Three of these hollow posts set the distance between a brake's magnet and the steel plate that they stand on, which is the datum. The magnet's face is at 17.3 mm when new and comes down by 3.5 mm as the linings wear; its M10 x 1 thread runs from 5 to 21 mm behind that face. An M6 screw runs through each post and presses the magnet down on it with 8.3 kN. A sliding armature with slots 10.3 mm wide is guided on the posts, between 10 and 17.3 mm, later 3.5 mm lower, and must not drop off when the magnet is taken away. A fitter turns the posts from the side with a spanner. A rotating lining leaves 8 mm round each post's axis. The yearly need is 9,000, for damp surroundings.

The thin tube round the screw decides the material. Under the thread, 8.77 mm outside and 6.4 mm inside leave 28 mm², so 8.3 kN gives about 295 MPa. Mild steel would yield. I turn the sleeve from tempered 42CrMo4 hexagon bar and zinc plate it.

The bar's own 12 mm hexagon stays as the head. Its corners reach 6.9 mm from the axis, 1.1 mm clear of the lining, and it is wider than the armature's slots, so it holds the armature on. At 5 mm high it stays 1.5 mm under the armature's lowest place.

The shank is 10 mm, plain up to 17 mm, which is all but 0.3 mm of the armature's path, and threaded from there to the end at 33 mm. About 10 mm of thread is engaged when new. The 1 mm pitch lowers the magnet by 0.17 mm for a sixth of a turn.

CAD program (CadQuery, mm):

```python
"""Adjusting sleeve."""

import math

import cadquery as cq

sleeve_d = 10
sleeve_pitch = 1
sleeve_bore = 6.4
sleeve_length = 33
sleeve_af, sleeve_head = 12, 5


def turned(points):
    """A solid of revolution with the outline (radius, z)."""
    return cq.Workplane("XZ").polyline(points).close().revolve(360, (0, 0, 0), (0, 1, 0))


flat, corner = sleeve_af / 2, sleeve_af / 2 + 1
head = (
    cq.Workplane("XY")
    .polygon(6, sleeve_af / math.cos(math.radians(30)))
    .extrude(sleeve_head)
    .intersect(turned([(0, 0), (flat, 0), (corner, 1), (corner, sleeve_head - 1), (flat, sleeve_head), (0, sleeve_head)]))
)

result = (
    head
    .union(cq.Workplane("XY").circle(sleeve_d / 2).extrude(sleeve_length))
    .faces(">Z").edges().chamfer(sleeve_pitch * 0.7)
    .cut(cq.Workplane("XY").circle(sleeve_bore / 2).extrude(sleeve_length))
)
```
